- In a robot joint's brake a sprung pin drops beside a tooth of this wheel and stops it. The motor shaft then slips to rest against it.
- Datum: the shaft's axis. The shaft is 19 mm and turns inside the wheel once the pin has fallen.
- Friction linings 25 mm across press on both sides with up to 130 N; friction 0.35 at a radius of 11 mm.
- Pin: 3 mm thick, moving radially. Its tip is at 16.5 mm when drawn back and at 13.5 mm when dropped. Its axis lies in the wheel's middle plane.
- Axial room for the wheel: 2 mm.
- Top speed 4,000 rpm. The gear behind is at least 100 to 1, and the joint may sink by 1° at most before it holds.
- Quantity: 42 a year. Dry, no oil.

The brake slips at 2 x 0.35 x 130 x 0.011 = 1 N m, so while it slips a tooth presses on the pin with about 68 N, 14.8 mm from the axis. That is little for 2 mm of stainless 304. The first blow is not. Caught at 4,000 rpm, the wheel brings 0.06 J of its own, and if pin and tooth give by 0.1 mm, the peak is 2 x 0.06 / 0.0001 = 1,200 N. That is 150 MPa of shear in the tooth's 8 mm², and soft 304 yields at about 120. The blow also bends the tooth: it acts 2.2 mm from the middle of the root, which makes 1,200 x 2.2 / (2 x 4² / 6) = 500 MPa, and quarter-hard 304 yields at just that. So the sheet must be half-hard 304, with a yield of 760 MPa, and a pin must first be dropped at full speed to see whether it stays straight. A flat wheel cut by laser needs nothing but tumbling to take off its burrs.

Few teeth give the pin time to fall, and many teeth catch sooner. With four, the rotor turns by at most 90°, which is 0.9° behind a gear of 100 to 1. At 4,000 rpm a gap still passes the pin for about 2.5 ms.

The teeth widen from 4 mm at the root to 5.56 mm at the tip, and reach a radius of 15.85 mm in the middle and 16.09 mm at their corners. That clears the drawn-back pin by 0.41, and the dropped one reaches 2.5 mm down along a tooth's flank. The root circle of 26 mm stays 0.5 short of the pin's tip and covers the linings. The 19.2 mm bore is round, so that the shaft can slip. Small 0.3 mm fillets ease the roots of the teeth, and end 0.25 mm short of the pin's tip.

The teeth widen so that a flank lies flat on the pin. With parallel flanks a tooth would meet only the edge of the pin's tip, 13.4 mm from the axis and at a slant of 15°, and push the pin outward with 74 x sin 15° = 19 N; friction alone would keep it in.

The part in build123d (millimetres):

```python
"""Brake wheel. When the power goes, the solenoid's pin drops between its teeth and stops it; the rotor then slips to rest against the two linings."""

from build123d import *

SHAFT_END = 19
DISC_D = 32
ENCODER_RING = 2.5
BRAKE_STACK = {"gap": 0.4, "ring": ENCODER_RING, "lining": 0.8, "wheel": 2, "second lining": 0.8, "washer": 1, "spring": 1.2, "clip": 0.8, "end": 0.8}
BRAKE_STAR = (26, 4, 4, 5.56)  # root circle, teeth, their width at the root and at the tip: so a flank lies flat on the 3 mm pin
SOLENOID_AT = 60
UP = Vector(0, 0, 1)


def brake_wheel_face():
    root, teeth, width, tip = BRAKE_STAR
    reach = (DISC_D - root - 0.3) / 2  # of a tooth, from the root circle
    with BuildSketch() as wheel:
        Circle(root / 2)
        with PolarLocations(root / 2, teeth, start_angle=SOLENOID_AT + 180 / teeth):
            Polygon((-reach, tip / 2 - width), (reach, -tip / 2), (reach, tip / 2), (-reach, width - tip / 2), align=None)
        fillet([v for v in wheel.vertices() if abs(Vector(v).length - root / 2) < 0.01 and abs(v.Y) > 0.01], 0.3)
        Circle(SHAFT_END / 2 + 0.1, mode=Mode.SUBTRACT)
    return wheel.face()


with BuildPart() as wheel:
    extrude(brake_wheel_face(), BRAKE_STACK["wheel"], dir=UP)

result = wheel.part
```
